We need the top half of the housing on the back of a measuring hand exoskeleton, 100 a year, used indoors. Datum: top face, middle of the pin row; x to the little finger, y forward.

- The tray below is 68 wide, from y 7 to -31, and meets the cover 6 down.
- Four vertical pins at x ±8.5 and ±25.5, y 0, have 2.96 journals that end 0.3 below the top in a 0.3 chamfer. Each can push sideways with 100 N.
- Each pin's finger arm is 5 thick, its top 2.1 down. Its hub, 10.5 across, lies 0.75 off the pin toward the little finger; its thumb-side flank leans in 8°. Stops, in degrees toward the thumb from index to little: -8/42, -18/22, -22/18, -32/8.
- The circuit board's top is 9.7 down. Thread-forming screws, 1.7 mm, from below: (±17, -9), (±30.2, -27.4). Dowels, 2 mm: (±30.1, -11.5).
- Three-wire plugs pass at y -7.8 behind each pin; tall plugs stand at x -17 to 10.2, behind y -20.6.
- A 3 mm lamp shows at (-31.3, -2.5).
- A rear box screws on from above, with the same 1.7 mm screws, at (17, -24.5) and (25, -24.5).
- The thumb's post stands against the rear face, at the corner on the thumb's side.

The cover has to hold four pins upright and stop four arms. At 100 a year I print it in ABS, face down, and ream bearings and dowel holes in one jig so that they line up.

The top plate is 1.8 mm thick. Between the lead-in and the pin's chamfer, 0.9 mm of journal bears: 100 / (2.96 × 0.9) = 38 MPa. That is about all that ABS can take, so the edge may dent at this load.

The arms' slots have their stops as side faces. From the pins to the front edge everything between the slots is solid, and the side walls behind the outer stops are 3.5 mm thick as far as the arms' hubs, because a sideways push ends in these stops. Ribs run back from them through the two front screw bosses. Beside the index finger's hub 2.2 mm of side wall is left, and at the lamp's hole only 1 mm, so the index finger's outer stop hangs mostly on the top plate. The little finger's outer stop is a wedge that thins from 2.4 mm to nothing. The brief gives no push for the stops: I ask for it, and load these two on the first print until they give way, before the rest are made.

The four bosses for the screws from below reach down 9.7 mm and clamp the board. Webs tie the dowel bosses to the side walls, since the dowels carry the pins' thrust across to the tray.

Slots of 10 × 3.8 mm pass the finger plugs, and a notch open to the rear leaves the tall plugs free.

CAD program (FreeCAD, mm):

```python
"""Base cover. A finger's swing to the side is called its split: the split pins are the four vertical pins."""

import math
import FreeCAD as App
import Part
from FreeCAD import Vector

SPLIT_PITCH = 17
SPLIT_X = [(k - 1.5) * SPLIT_PITCH for k in range(4)]
BASE_W = 68
BASE_FRONT = 7
BASE_REAR = -31
BASE_R = 1.2
WALL = 1.3
EDGE = 0.5  # broken edges
DOWELS = [(-30.1, -11.5), (30.1, -11.5)]
DOWEL_SLIP = 2.03
DOWEL_WEB = 6  # the dowels take the split pins' thrust between cover and tray: webs tie their bosses to the side walls
NOTCH_X, NOTCH_FRONT = (-26, 11), -19  # leaves the battery and radio plugs free
WIRE_SLOT, SOCKET_Y = (10, 3.8), -7.8
SEAM_Y, SEAM_L, SEAM_W, SEAM_DEPTH = (0, -13.5), BASE_W, 0.6, 0.3
LAMP_AT = (-31.3, -2.5)
LAMP_D = 3
FRONT_SCREWS, REAR_SCREWS = [(-17, -9), (17, -9)], [(-30.2, -27.4), (30.2, -27.4)]
TAB_SCREWS = [(17, -24.5), (25, -24.5)]
COVER_RIB, COVER_CORNER = (3, 18), -25  # ribs through the front bosses, and a solid corner in front of the thumb's post
COVER_SIDE = 3.5  # the cover's side walls, from the dowels' webs to the outer split stops
CASE_PILOT = 1.35
CASE_BOSS = 4.2
CHEEK, GAP, LINK_T = 1.8, 0.3, 3.6
SLOT_BOTTOM = -CHEEK - 2 * GAP - LINK_T
BOARD_TOP = -9.7
BORE_D = 3
LEAD_IN = 0.3
SWIVEL_T, SWIVEL_HUB_R = 5, 5.25  # thickness of a finger's arm, and radius of its hub
SWIVEL_SHIFT, SWIVEL_TAPER = 0.75, 8  # the hub lies off its pin, clear of the lamp; from it the arm's inner flank leans in by so many degrees
FLOAT = 0.2
SPLIT_RANGE = [(-8, 42), (-18, 22), (-22, 18), (-32, 8), (5, 120)]  # degrees toward the thumb, from index to little; the fifth pair is the thumb's and is not used here


def polar(radius, angle):
    return Vector(radius * math.cos(math.radians(angle)), radius * math.sin(math.radians(angle)), 0)


def span(xs, ys, zs, radius=0):
    """A block between two x, two y and two z, with its upright edges rounded."""
    block = Part.makeBox(xs[1] - xs[0], ys[1] - ys[0], zs[1] - zs[0], Vector(xs[0], ys[0], zs[0]))
    if radius:
        block = block.makeFillet(radius, [e for e in block.Edges if e.BoundBox.ZLength > 0.01])
    return block


def rod(diameter, x, y, zs):
    """An upright cylinder between two z."""
    return Part.makeCylinder(diameter / 2, zs[1] - zs[0], Vector(x, y, zs[0]))


def swing(width, hub, first, last, depth, offset=0, reach=22):
    """The slot in which a link swings: its two flanks are the stops."""
    low, high = offset - width / 2, offset + width / 2
    rim = [polar(1.6 * reach, first + k * (last - first) / 3) for k in (1, 2)]
    start, end = polar(low, first + 90), polar(high, last + 90)
    corners = [start, start + polar(reach, first), *rim, end + polar(reach, last), end]
    sector = Part.Face(Part.makePolygon(corners + [start])).extrude(Vector(0, 0, -depth))
    return sector.fuse(rod(2 * (hub + GAP), 0, 0, (-depth, 0))).removeSplitter()


def swivel_slot(first, last, reach=22):
    """The slot in which a swivel arm swings, between two of its headings."""
    outer, inner = SWIVEL_HUB_R + SWIVEL_SHIFT, SWIVEL_HUB_R - polar(SWIVEL_SHIFT, SWIVEL_TAPER).x
    return swing(outer + inner, outer, first, last - SWIVEL_TAPER, SWIVEL_T + 2 * GAP, (inner - outer) / 2, reach)


def funnel(diameter, x, y, z):
    """The lead-in of a hole: its mouth is at the given point, and the hole runs up."""
    return Part.makeCone(diameter / 2 + LEAD_IN, diameter / 2 - LEAD_IN, 2 * LEAD_IN, Vector(x, y, z))


def base_outline(zs, inset=0):
    return span((inset - BASE_W / 2, BASE_W / 2 - inset), (BASE_REAR + inset, BASE_FRONT - inset), zs, BASE_R)


def swivel_slots():
    """Where the four swivel arms swing, through the front of cover and tray."""
    return [
        swivel_slot(90 + first, 90 + last, reach=12).translated(Vector(x, 0, -CHEEK))
        for x, (first, last) in zip(SPLIT_X, SPLIT_RANGE)
    ]


cover = base_outline((SLOT_BOTTOM, 0))
cover = cover.makeChamfer(EDGE, [e for e in cover.Edges if e.CenterOfMass.z > -0.01])

hollow = (SLOT_BOTTOM - CHEEK, -CHEEK)
solid_parts = [
    span((-BASE_W / 2, NOTCH_X[0]), (BASE_REAR, COVER_CORNER), hollow),
    span((-BASE_W / 2, BASE_W / 2), (0, BASE_FRONT), hollow),  # the split stops are solid back to the pins
]
for x, y in FRONT_SCREWS:
    rib_x, rib_y = COVER_RIB
    solid_parts.append(span((x - rib_x / 2, x + rib_x / 2), (y - rib_y / 2, y + rib_y / 2), hollow))
for x, y in DOWELS:
    side = math.copysign(BASE_W / 2, x)
    solid_parts.append(span((side - COVER_SIDE, side + COVER_SIDE), (y - DOWEL_WEB, y - DOWEL_WEB + BASE_W), hollow))
cavity = base_outline(hollow, WALL)
for part in solid_parts:
    cavity = cavity.cut(part)
cover = cover.cut(cavity).removeSplitter()

bosses, holes = [], []
for x, y in DOWELS:
    bosses.append(rod(CASE_BOSS, x, y, (BOARD_TOP, -CHEEK)))
    bosses.append(span((x - CASE_BOSS / 2, x + CASE_BOSS / 2), (y - DOWEL_WEB, y), (BOARD_TOP, -CHEEK)))
    holes.append(rod(DOWEL_SLIP, x, y, (BOARD_TOP, -CHEEK - EDGE)))
    holes.append(funnel(DOWEL_SLIP, x, y, BOARD_TOP))
for x, y in FRONT_SCREWS + REAR_SCREWS:  # these bosses clamp the main board
    bosses.append(rod(CASE_BOSS, x, y, (BOARD_TOP, -CHEEK)))
    holes.append(rod(CASE_PILOT, x, y, (BOARD_TOP - CHEEK, -CHEEK)))
for x, y in TAB_SCREWS:
    bosses.append(rod(CASE_BOSS, x, y, (SLOT_BOTTOM, 0)))
    holes.append(rod(CASE_PILOT, x, y, (SLOT_BOTTOM, 0)))
for boss in bosses:
    cover = cover.fuse(boss).removeSplitter()
for hole in holes + swivel_slots():
    cover = cover.cut(hole)

through = (SLOT_BOTTOM, 0)
openings = [span(NOTCH_X, (BASE_REAR - 2, NOTCH_FRONT), through, 1)]
for x in SPLIT_X:  # upper bearings of the split pins
    openings.append(rod(BORE_D, x, 0, through))
    openings.append(funnel(BORE_D, x, 0, -CHEEK))
for x in SPLIT_X:
    slot_x, slot_y = WIRE_SLOT
    openings.append(span((x - slot_x / 2, x + slot_x / 2), (SOCKET_Y - slot_y / 2, SOCKET_Y + slot_y / 2), through, EDGE))
openings.append(rod(LAMP_D + 2 * FLOAT, *LAMP_AT, through))
for y in SEAM_Y:
    openings.append(span((-SEAM_L / 2, SEAM_L / 2), (y - SEAM_W / 2, y + SEAM_W / 2), (-SEAM_DEPTH, 0)))
for opening in openings:
    cover = cover.cut(opening)

result = cover.removeSplitter()
Part.show(result)
```
